A light-duty knife blade folds against the underside of a keychain tool's handle and swings out through 180° by thumbnail. About its 3.1 mm pivot pin, x toward the handle's tail, it has 1.58 mm between washers; a cover lies 1.6 mm outside it, and from x = 39.6 slopes down to the handle wall at x = 48.7. A sprung finger presses toward −y on the heel, its inner face 3.8 mm from the axis, and has its end at x = −2.2, y = 3.8 to 4.5, where the open knife can stop; a fixed flange lies at y = 3.99 behind x = 11.5. It must reach at least 35 mm past the handle's nose at x = −4.2 and take 30 N at mid-edge. The yearly need is 200,000.

The knife is 1.52 mm 420 stainless, blanked, reamed, hardened to 55 HRC and ground. Its tip lies at x = 44.8, which gives 44.8 − 4.2 = 40.6 mm of reach. All grinding is on the outer face, so the point is thin where the cover slopes down.

The heel has a flat for each end of the swing, at 3.68 mm, with a 4.29 mm crown between them; the finger snaps over it. Open, a shoulder on the spine meets the finger's end. With 30 N at 29 mm and the stop at 4.15 mm, that contact takes about 210 N. Nothing locks the knife against closing, which suits light work only.

Shut, a kick just behind the finger rests on the flange and holds the edge 2.1 mm off it. An 11° bevel leaves a 0.3 mm land, on which the edge is honed at 35°. A 2 mm wide slot takes the thumbnail.

The part in CadQuery (millimetres):

```python
"""Knife."""

from math import acos, cos, degrees, radians, sin, tan
import cadquery as cq

SHEET = 0.76
PLATE = 1.52
PLAY = 0.02
TOOL_SWING = 180
POST_HOLE = 3.175


def turned(x, y, angle):
    return x * cos(radians(angle)) - y * sin(radians(angle)), x * sin(radians(angle)) + y * cos(radians(angle))


def cam(crown, first, last):
    """A round of radius crown between two flats (distance, the angle that it faces)."""
    corners, ends = [], []
    for (flat, facing), way in ((first, 1), (last, -1)):
        lead = acos((flat - CAM_R) / (crown - CAM_R)) + radians(2)
        corners.append((*turned(flat, way * (crown - flat * cos(lead)) / sin(lead), facing), CAM_R))
        ends.append(facing + way * degrees(lead))
    return [corners[0], (*turned(crown / cos(radians(ends[1] - ends[0]) / 2), 0, sum(ends) / 2), crown), corners[1]]


CAM_R = 0.6
SHORT_FLANGE = 4.75
FINGER_TIP, FINGER_ROOT = -2.2, 11.5
HEEL_FLAT, HEEL_CROWN, HEEL_SPINE = -0.31, 0.3, -4.75  # flats and crown are taken from the flange's inner face


def tool_heel(flange):
    """Shut and open, the finger bears on the outer corner of a flat, and so holds the tool against its stop."""
    flat, stop = flange - SHEET + HEEL_FLAT, PLAY - FINGER_TIP
    return [(3.5, flat - 0.3, 2), *cam(flange - SHEET + HEEL_CROWN, (flat, 88), (flat, 94 + TOOL_SWING)), (stop, 0.15 - flat, 0.2), (stop, HEEL_SPINE, 0.2)]


EDGE_Y, RICASSO = 1.9, 14
KNIFE_EDGE = [(44.8, -2.6, 0), (39, EDGE_Y, 14), (RICASSO + 0.3, EDGE_Y, 0)]
KNIFE_LAND, KNIFE_BEVEL, KNIFE_HONE = 0.3, 11, 35
KICK = SHORT_FLANGE - SHEET - 2 * PLAY  # shut, the kick lies on the flange, behind the finger
KNIFE = [*tool_heel(SHORT_FLANGE), (38, -5, 25), *KNIFE_EDGE[:2], (RICASSO, EDGE_Y, 0.5), (RICASSO - 0.4, KICK, 0.5),
         (FINGER_ROOT + 0.5, KICK, 0.5), (FINGER_ROOT - 1, 3, 2)]
KNIFE_NICK, KNIFE_HOLES = ((16, -2), (21, -2), 2), [(24.5, -2.5, 1.9), (27.3, -3, 1.3)]


def outline(corners):
    """An open line through corners (x, y, radius), each rounded to its radius."""
    points = [cq.Vector(x, y) for x, y, _ in corners]
    line = cq.Workplane("XY")
    for i, (corner, (_, _, radius)) in enumerate(zip(points, corners)):
        start = corner
        if radius:
            back = (points[i - 1] - corner).normalized()
            ahead = (points[(i + 1) % len(points)] - corner).normalized()
            half = back.getAngle(ahead) / 2
            start = corner + back * (radius / tan(half))
            middle = corner + (back + ahead).normalized() * (radius / sin(half) - radius)
            end = corner + ahead * (radius / tan(half))
        line = line.lineTo(start.x, start.y) if i else line.moveTo(start.x, start.y)
        if radius:
            line = line.threePointArc((middle.x, middle.y), (end.x, end.y))
    return line


def pierced(corners, holes=(), slots=()):
    """An outline less its round holes (x, y, d) and level slots (from, to, width)."""
    sketch = outline(corners).close()
    for x, y, d in holes:
        sketch = sketch.moveTo(x, y).circle(d / 2)
    for a, b, width in slots:
        sketch = sketch.moveTo((a[0] + b[0]) / 2, a[1]).slot2D(b[0] - a[0] + width, width)
    return sketch


def knife_edge():
    """The cutting edge, from the plunge to beyond the tip."""
    tip, belly = (cq.Vector(*c[:2]) for c in KNIFE_EDGE[:2])
    beyond = tip + (tip - belly).normalized() * 3
    return outline([KNIFE_EDGE[2], KNIFE_EDGE[1], (beyond.x, beyond.y, 0)]).wire()


path = knife_edge()
knife = pierced(KNIFE, [(0, 0, POST_HOLE), *KNIFE_HOLES], [KNIFE_NICK]).extrude(PLATE)
for z, angle, reach in ((KNIFE_LAND, KNIFE_BEVEL, 7), (0, KNIFE_HONE, 1)):
    slope = tan(radians(angle))
    bevel = (
        cq.Workplane("YZ")
        .workplane(offset=KNIFE_EDGE[-1][0])
        .polyline([(EDGE_Y + 1, z - slope), (EDGE_Y + 1, z + reach * slope), (EDGE_Y - reach, z + reach * slope)])
        .close()
        .sweep(path)
    )
    knife = knife.cut(bevel)

result = knife
```
